- In a robot hand, one servo closes three fingers. This shaft carries the servo's torque to three sprung tendon sheaves.
- Datum: the shoulder at the foot of the servo's spline.
- Servo: 25-tooth spline, 5.9 mm over the teeth and 5.3 mm at the roots, 3.7 mm long, with an M3 thread in its end; 0.96 N m rated, 3 N m at stall.
- The sheaves turn on the shaft. They have 8.6 mm bores and are 9.25 mm long, starting at 0.3, 9.6 and 18.9 mm.
- Each sheave's spring pushes on the shaft through an inward leg of 1.3 mm wire, 8.35 mm beyond that sheave's start, with up to 261 N mm when closing.
- The hand supports the far end in an 8.7 mm bore from 28.5 to 31.3 mm.
- Runs wet. Ten a year.

Everything here is round and on one axis, so it is turned from 6061-T6 and anodised. The outside is 8.4 mm for its whole length, which runs in both the 8.6 mm sheaves and the 8.7 mm end bearing. At 31 mm long it stops 0.3 mm short of the bearing's floor.

The spline is broached 4 mm deep at the mouth of a 5.3 mm bore that is 6 mm deep, so the servo's 3.7 mm of teeth engage fully. One long M3 screw runs through a 3.2 mm bore into the servo. Its head sinks into a 6 mm recess, 1.8 mm deep, clear of the hand.

Three 1.4 mm cross holes at 8.65, 17.95 and 27.25 mm take the spring legs. No clip or key is needed.

The weakest ring is round the spline, 8.4 over 5.9 mm. At stall it carries 16 × 3000 × 8.4/(π × (8.4⁴ − 5.9⁴)) = 34 MPa in shear, which the alloy bears easily.

The part in build123d (millimetres):

```python
"""Tendon spool. A shaft on the servo's spline, with a hole for each grip spring's driving leg"""

import math
from build123d import *

SPLINE_D = 5.9
SPLINE_ROOT = 5.3
SPLINE_TEETH = 25
SPLINE_PLAY = 0.02
DRUM_T = 4
LEAD_IN = 0.4
SPOOL_D = 8.4
SPOOL_L = 31
SPOOL_BORE = 3.2
SPOOL_RECESS = (6, 1.8)
SPLINE_HOLE = 6
SHEAVE_R = {"leading": 6, "middle": 9, "trailing": 7.5}
SHEAVE_PITCH = 9.3
SHEAVE_PLAY = 0.3
GRIP_WIRE = 1.3
GRIP_HOLE = 1.4
GRIP_COILS = 3.28
GRIP_PRELOAD = 50
GRIP_GIVE = 60
GRIP_PLAY = 0.3
GRIP_FITTED, GRIP_WOUND = (GRIP_COILS + angle / 360 for angle in (GRIP_PRELOAD, GRIP_PRELOAD + GRIP_GIVE))
GRIP_L = GRIP_WIRE * (GRIP_WOUND + 1)
UP = (Align.CENTER, Align.CENTER, Align.MIN)
CUT = Mode.SUBTRACT


def facing(origin, z, x=None):
    return Plane(origin=origin, z_dir=z, x_dir=x).location


def half_section(points):
    """The face to revolve about Z, through points (radius, z)."""
    return Face(Wire.make_polygon([(r, 0, z) for r, z in points]))


def boss(d, start, end, mode=Mode.ADD):
    along = Vector(end) - Vector(start)
    with Locations(facing(start, along)):
        Cylinder(d / 2, along.length, align=UP, mode=mode)


def hole(d, start, end):
    boss(d, start, end, CUT)


def spline_outline(play=0):
    """25-tooth servo spline."""
    return [(((SPLINE_ROOT if k % 2 else SPLINE_D) / 2 + play) * math.cos(k * math.pi / SPLINE_TEETH),
             ((SPLINE_ROOT if k % 2 else SPLINE_D) / 2 + play) * math.sin(k * math.pi / SPLINE_TEETH)) for k in range(2 * SPLINE_TEETH)]


def spline_face(z, play=0):
    return Face(Wire.make_polygon([(x, y, z) for x, y in spline_outline(play)]))


def sheave_z(finger):
    """Along the spool."""
    return SHEAVE_PLAY + list(SHEAVE_R).index(finger) * SHEAVE_PITCH


GRIP_LEGS = (SHEAVE_PITCH - GRIP_PLAY - GRIP_L + GRIP_WIRE / 2, SHEAVE_PITCH - GRIP_PLAY - GRIP_WIRE / 2)

(recess, deep), r = SPOOL_RECESS, SPOOL_D / 2
with BuildPart() as part:
    revolve(half_section([(SPLINE_ROOT / 2, 0), (r, 0), (r, SPOOL_L - LEAD_IN), (r - LEAD_IN, SPOOL_L), (recess / 2, SPOOL_L), (recess / 2, SPOOL_L - deep),
                          (SPOOL_BORE / 2, SPOOL_L - deep), (SPOOL_BORE / 2, SPLINE_HOLE), (SPLINE_ROOT / 2, SPLINE_HOLE)]), Axis.Z)
    extrude(spline_face(0, SPLINE_PLAY), amount=DRUM_T, dir=(0, 0, 1), mode=CUT)
    for finger in SHEAVE_R:
        hole(GRIP_HOLE, (0, 0, sheave_z(finger) + GRIP_LEGS[1]), (r, 0, sheave_z(finger) + GRIP_LEGS[1]))

result = part.part
```
